- Holds a 180 micron cloth, 0.3 thick, across the dirt bin of a pool cleaner. Water rises through it. The owner lifts it out and rinses it after each run.
- Heights z from the pool floor; mm.
- It rests at z = 65.5 on ribs along the bin's edge and on the rim of a shaft in the middle.
- Outside: the bin's wall, 3.9 inside the hull's outline at that height. The hull is 324 wide.
- Above the edge: a wall of the hull ends at z = 73.2, from 5.5 to 7.2 inside the outline.
- In the middle: a motor box, 162 x 104 with R22 corners. Round it an apron ends at z = 73.2, from 8.1 to 9.7 out. A rubber lip hangs to z = 67.5, about 2 out.
- No grain over 0.2 may pass round it.
- Chlorine; 50,000 a year.

The cloth must be held all round with no gap, so the frame is moulded onto it. PP stands chlorine and takes knocks when it is rinsed.

The frame has no clamps, because suction does that work. Both rims are 7.5 high and end at z = 73, so the rising water lifts them 0.2 onto the hull's wall and the apron. The rims are about 3 wide, wider than the walls that they meet, and still cover most of their width when the frame lies off centre. It has 0.8 of room to the bin's wall, so it drops in easily.

Between box and inner rim runs a flat land at z = 68. The rubber lip reaches 0.5 below that and so presses on it.

The base is 2.5 thick. Twelve spokes, 6 wide with a rib on top, carry the cloth between the rims and leave the rest open to the flow.

The part in build123d (millimetres):

```python
"""Filter frame."""

import functools
import math
from build123d import *

HALF_WIDTH = 162
SHELL_RIM = [(166.5, 0), (157.5, 30), (154, 36.5), (118.5, 105.5), (65, HALF_WIDTH), (-65, HALF_WIDTH), (-118.5, 105.5), (-156.5, 31), (-154.8, 25), (-160, 0)]
SHELL_BENDS = [24, 2, 2, 45, 30, 30, 45, 1.5, 1.5, 22]
BOX_X = (-72, 90)
BOX_HALF = 52
BOX_R = 22
PACK_X = (-19, 38)
PACK_MID = sum(PACK_X) / 2
FILTER_Z = 65.5
FILTER_PLATE = 68
FILTER_TOP = 73
MESH_T = 0.3
FILTER_INSET = 4.7
FILTER_RIM = 3.1
FILTER_OPENING, FILTER_COLLAR = 0.8, (7.4, 10.4)  # measured out from the motor box


def level(plan, z):
    return [(x, y, z) for x, y, *_ in plan]


def both_sides(half):
    """A whole ring from its left half."""
    return [Vector(p) for p in half] + [Vector(x, -y, z) for x, y, z in half[::-1] if y]


def grown(half, by):
    """A half ring moved outward in plan, at the same heights."""
    ring, out = both_sides(level(half, 0)), []
    for i, (x, y, *z) in enumerate(half):
        a, b = ((q - p).normalized().cross(Vector(0, 0, 1)) for p, q in ((ring[i - 1], ring[i]), (ring[i], ring[(i + 1) % len(ring)])))
        shift = (a + b) * (by / (1 + a.dot(b)))
        out.append((x + shift.X, y and y + shift.Y, *z))
    return out


def blended(points, setbacks, closed):
    """Control points of parabolic spans: straight from corner to corner, rounded at each."""
    def toward(i, k):
        way = points[k] - points[i]
        return points[i] + way * min(setbacks[i] / way.length, 0.94 * setbacks[i] / (setbacks[i] + setbacks[k]))

    runs = [[toward(i, i - 1), p, toward(i, (i + 1) % len(points))] if setbacks[i] else [p] for i, p in enumerate(points)]
    ends = runs[:1] if closed else []
    out = [p for run, after in zip(runs, runs[1:] + ends) for p in (*run, (run[-1] + after[0]) / 2)]
    return out + (runs[0][:1] if closed else runs[-1])


def outline(half, bends):
    return blended(both_sides(half), bends + [b for b, p in zip(bends[::-1], half[::-1]) if p[1]], True)


def flat(ring):
    spans = [ring[i:i + 3] for i in range(0, len(ring) - 1, 2)]
    return Face(Wire([Edge.make_bezier(*span) for span in spans]))


def skin(halves, bends, creases=None, hoop=False):
    """A solid through the rings, with flat ends; a hoop runs from its last ring back to its first."""
    rings = [outline(h, bends) for h in halves]
    net = [blended(column, creases or [0] * len(rings), hoop) for column in zip(*rings)]
    faces = [Face.make_bezier_surface([column[j:j + 3] for column in net[i:i + 3]]) for i in range(0, len(net) - 1, 2) for j in range(0, len(net[0]) - 1, 2)]
    return Solid(Shell(faces if hoop else [*faces, flat(rings[0]), flat(rings[-1])])).fix()


def rim_band(low, high, inset, lean):
    """A slice of the body's plan, set in from the rim; its top is smaller by lean."""
    return skin([level(grown(SHELL_RIM, -inset), low), level(grown(SHELL_RIM, -inset - lean), high)], SHELL_BENDS)


def polygon(points, r=0.0):
    face = Face(Wire.make_polygon(points))
    return face.fillet_2d(r, face.vertices()) if r else face


def oblong(x0, x1, y0, y1, r=0.0):
    return polygon([(x0, y0), (x1, y0), (x1, y1), (x0, y1)], r)


def centred(length, width, r=0.0):
    return oblong(-length / 2, length / 2, -width / 2, width / 2, r)


def box_plan(out):
    return oblong(BOX_X[0] - out, BOX_X[1] + out, -BOX_HALF - out, BOX_HALF + out, BOX_R + out)


def tapered(face, root, tip, draft=1.0):
    """The face, drawn from height root to height tip, and narrowing on the way."""
    face, way = Pos(0, 0, root) * face, Vector(0, 0, tip - root)
    face = face if face.normal_at().dot(way) > 0 else -face
    return Solid.extrude_taper(face, way, draft) if draft else Solid.extrude(face, way)


def pad(face, root, tip, draft=1.0, at=(Location(),), mode=Mode.ADD):
    solid = tapered(face, root, tip, draft)
    add([place * solid for place in at], mode=mode)


def pocket(face, mouth, floor, draft=1.0, at=(Location(),)):
    pad(face, mouth, floor, draft, at, Mode.SUBTRACT)


def filter_field(inset, opening, low, high, lean=0.0):
    """The filter's plan: inset from its outer edge, and open round the motor box."""
    draft = math.degrees(math.atan(abs(lean) / (high - low)))
    ends = (high, low) if lean > 0 else (low, high)
    return rim_band(low, high, FILTER_INSET + inset, lean) - tapered(box_plan(opening), *ends, draft)


@functools.cache
def make_filter_mesh():
    with BuildPart() as mesh:
        add(filter_field(1, FILTER_COLLAR[0] + 1, 0, MESH_T))
    return mesh.part


@functools.cache
def make_filter_frame():
    """Its underside is z = 0."""
    spokes = [Pos(PACK_MID, 0) * Rot(0, 0, turn) for turn in range(0, 180, 30)]
    plate, top = FILTER_PLATE - FILTER_Z, FILTER_TOP - FILTER_Z
    with BuildPart() as windows:
        add(filter_field(7, FILTER_COLLAR[1] + 2.5, -0.3, plate + 0.3))
        pocket(centred(400, 6), -1, plate + 1, 0, spokes)
    with BuildPart() as trough:
        add(filter_field(FILTER_RIM + 0.2, FILTER_COLLAR[1], plate, top + 1, -0.15))
        pocket(centred(400, 2.2), plate, top - 1, 1, spokes)
    with BuildPart() as frame:
        add(filter_field(0, FILTER_OPENING, 0, top, 0.15))
        add(trough.part, mode=Mode.SUBTRACT)
        pocket(box_plan(FILTER_COLLAR[0]), top, plate)  # the land for the seal's lip
        add(windows.part, mode=Mode.SUBTRACT)
        add(make_filter_mesh(), mode=Mode.SUBTRACT)
    return frame.part


result = make_filter_frame()
```
